At the rear of a transport robot a touch display sits in a recess, out of the way of knocks, and the battery is drawn out through the same opening. So the recess lining, one for each of 60 vehicles a year, must come off from outside. Depths are from the rear body face, heights from the floor. Two steel cheeks stand 262 mm apart, each with M4 threads 35 mm deep at heights 184 and 244. Frame parts begin 84 mm deep: the edge of a plate above height 298, and under it two upright guides, 6 mm thick, 60 mm to each side of the middle. Elsewhere the space behind is free to the battery, 100 mm deep. The lining may fill heights from 134 to 304 mm. The display is 180 x 110 x 24 mm, centred at height 240, with M4 threads at ±70 and ±40; its 12 mm plug leaves the back at height 288. Someone may lean on the lower edge with 300 N. A 50 mm stub of 30 x 20 mm tube is to be welded into each lower corner of the lining.

The lining needs a back for the display, two sides to screw to the cheeks and a sill. I fold all of them from one blank of 3 mm S235, and powder coat it once the two stubs of tube are welded in; 60 a year is laser and press-brake work.

Welded cheeks are never exactly 262 mm apart, so the lining is 260 mm wide. The 1 mm at each side is packed with a washer at each screw. Four M4 screws, reached from inside the recess, free the whole lining for the battery.

The back's visible face is 80 mm deep, and its rear stays 1 mm clear of the frame. The display then sits 56 mm behind the body face. It is screwed on from behind through four 4.5 mm holes; the button heads stand out 2.2 mm, which takes them in between the frame parts, 3 mm beside the guides. A 16 mm hole passes the plug.

The sides stop 9 mm above the sill, which leaves the sill's bend free. The sill runs out to the body face; 300 N spread along its 248 mm edge bends it at about 65 MPa, without counting on the stubs.

The part in FreeCAD (millimetres):

```python
"""Rear recess lining, drawn facing -Y: the body face lies at y = -725, depths run from there toward +Y, and z is the height from the floor.

With front = True it gets the holes of the vehicle's front recess instead.
"""

import math

import FreeCAD as App
import Part
from FreeCAD import Vector

panel_t = 3
body_y = 725
body_z0 = 135
recess_x, recess_y = 131, 645
recess_screw_y, recess_screw_z = 690, (184, 244)
recess_gap = 1  # at each side of a recess panel, packed with a washer at each screw
socket_at, socket_d = [(-17, 223), (3, 223)], 12
hood_x, hood_z, hood_tilt, hood_screws = 43, 267, 20, (-21, 21)
display_z, display_plug_z = 240, 288
display_screws = [(u, v) for u in (-70, 70) for v in (-40, 40)]
frame_z = 304
CLEAR = {3: 3.4, 4: 4.5, 5: 5.5, 6: 6.6, 8: 9, 10: 11, 12: 13.5}

# x along y, y along z, normal +x
YZ = App.Placement(Vector(0, 0, 0), App.Rotation(Vector(1, 1, 1), 120))


def at_y(y):
    return App.Placement(Vector(0, y, 0), App.Rotation(Vector(1, 0, 0), 90))


def about(centre, points):
    return [(centre[0] + u, centre[1] + v) for u, v in points]


def outline(points):
    """A face through the points (u, v); a third number rounds that corner."""
    corners = [Vector(p[0], p[1], 0) for p in points]
    arcs, ends = [], []
    for i, (u, v, *radius) in enumerate(points):
        corner = corners[i]
        if radius:
            r = radius[0]
            a = (corners[i - 1] - corner).normalize()
            b = (corners[(i + 1) % len(corners)] - corner).normalize()
            half_angle = a.getAngle(b) / 2
            trim = r / math.tan(half_angle)
            middle = corner + (a + b).normalize() * (r / math.sin(half_angle) - r)
            start, end = corner + a * trim, corner + b * trim
            arcs.append([Part.Arc(start, middle, end).toShape()])
            ends.append((start, end))
        else:
            arcs.append([])
            ends.append((corner, corner))
    edges = []
    for i, arc in enumerate(arcs):
        edges += [Part.LineSegment(ends[i - 1][1], ends[i][0]).toShape()] + arc
    return Part.Face(Part.Wire(edges))


def folded(points, t):
    """The section of a bent sheet: one face runs through the points, and the metal lies to its left."""
    ways = [Vector(b[0] - a[0], b[1] - a[1], 0).normalize() for a, b in zip(points, points[1:])]
    near, far = [], []
    for point, a, b in zip(points, [ways[0], *ways], [*ways, ways[-1]]):
        turn, left = a.cross(b).z, Vector(-a.y - b.y, a.x + b.x, 0) * (t / (1 + a.dot(b)))
        radii = [(), ()] if abs(turn) < 1e-6 else [(2 * t,), (t,)] if turn > 0 else [(t,), (2 * t,)]
        near.append((*point, *radii[0]))
        far.append((point[0] + left.x, point[1] + left.y, *radii[1]))
    return outline(near + far[::-1])


def holes(place, points, d, depth):
    """Cutters for round holes that reach depth to each side of the place's plane."""
    return [
        Part.makeCylinder(d / 2, 2 * depth, Vector(u, v, -depth)).transformed(place.toMatrix())
        for u, v in points
    ]


hood_places = [
    App.Placement(
        Vector(s * hood_x, -recess_y, hood_z),
        App.Rotation(Vector(1, 0, 0), 90) * App.Rotation(Vector(0, 0, 1), -s * hood_tilt),
    )
    for s in (1, -1)
]
front = False

back, half = panel_t - recess_y, recess_x - recess_gap

walls = folded([(half, 10 - body_y), (half, back), (-half, back), (-half, 10 - body_y)], panel_t)
walls = walls.extrude(Vector(0, 0, frame_z - body_z0 - 12)).translated(Vector(0, 0, body_z0 + 12))

floor_half = half - 2 * panel_t
floor = folded([(-body_y, body_z0), (back, body_z0), (back, body_z0 + 20)], panel_t)
floor = floor.extrude(Vector(0, 0, 2 * floor_half)).translated(Vector(0, 0, -floor_half))
floor = floor.transformed(YZ.toMatrix())

part = walls.fuse(floor).removeSplitter()

cutters = holes(YZ, [(-recess_screw_y, z) for z in recess_screw_z], CLEAR[4], recess_x + 1)
if front:
    cutters += holes(at_y(back), socket_at, socket_d + 0.3, 4)
    for place in hood_places:
        cutters += holes(place, [(0, 0)], 22, 4)
        cutters += holes(place, [(0, v) for v in hood_screws], CLEAR[4], 4)
else:
    cutters += holes(at_y(back), about((0, display_z), display_screws), CLEAR[4], 4)
    cutters += holes(at_y(back), [(0, display_plug_z)], 16, 4)

result = part.cut(cutters)
Part.show(result)
```
